A drone's flight electronics need a small platform under the canopy, kept apart from the vibration of rotors that turn at 2,800 to 3,700 rpm. It stands on four rubber mounts, 12 mm across with M3 threads, at x = ±50, y = ±98 mm from its centre.

On top go a flight controller, 58 x 90 mm, in the middle, and two radio units, 46 x 36 mm, at y = ±76. All three are held by foam tape and weigh 205 g together, so the load at 2.5 g is only about 5 N. Their cables come up from the bay below and plug in along the units' edges at ±x. Available room is x = ±80 by y = ±120 mm. The space is dry, and 100 platforms are needed a year.

With 5 N to carry, strength hardly matters; what counts is a flat face for tape and safe passage for cables. I choose 2 mm phenolic laminate. It is stiff enough and doesn't conduct, so a chafed lead can't short against it. CNC routing cuts the outline, slots and holes in one clamping. A laser won't do here: it chars the resin, with harmful fumes, and the char left on the slots' edges can conduct.

The outline is 124 x 216 mm with 14 mm corners. That leaves 12 mm beside the mounts' centres and 10 mm beyond them, and keeps the deck inside its room.

Cables come up through two slots, 70 mm long and 14 mm wide, centred at x = ±48. They lie 12 mm outside the flight controller, so leads can rise beside it and turn into its sockets, and a 7 mm strip remains at the deck's edge. Four 3.4 mm holes take the mounts' screws. The units need no holes, since tape holds them.

The model, in CadQuery:

```python
"""Deck."""

import cadquery as cq

CORNERS = ((1, 1), (-1, 1), (-1, -1), (1, -1))
CLEAR = {3: 3.4, 4: 4.5, 5: 5.5, 6: 6.6, 8: 9}
DAMPER_AT = (50, 98)
DECK = (124, 216)
DECK_T = 2


def four(x, y):
    return [(sx * x, sy * y) for sx, sy in CORNERS]


result = (
    cq.Workplane("XY")
    .rect(*DECK)
    .extrude(DECK_T)
    .edges("|Z")
    .fillet(14)
    .cut(
        cq.Workplane("XY")
        .pushPoints([(48, 0), (-48, 0)])
        .slot2D(70, 14, 90)  # cable ways
        .pushPoints(four(*DAMPER_AT))
        .circle(CLEAR[3] / 2)
        .extrude(DECK_T)
    )
)
```
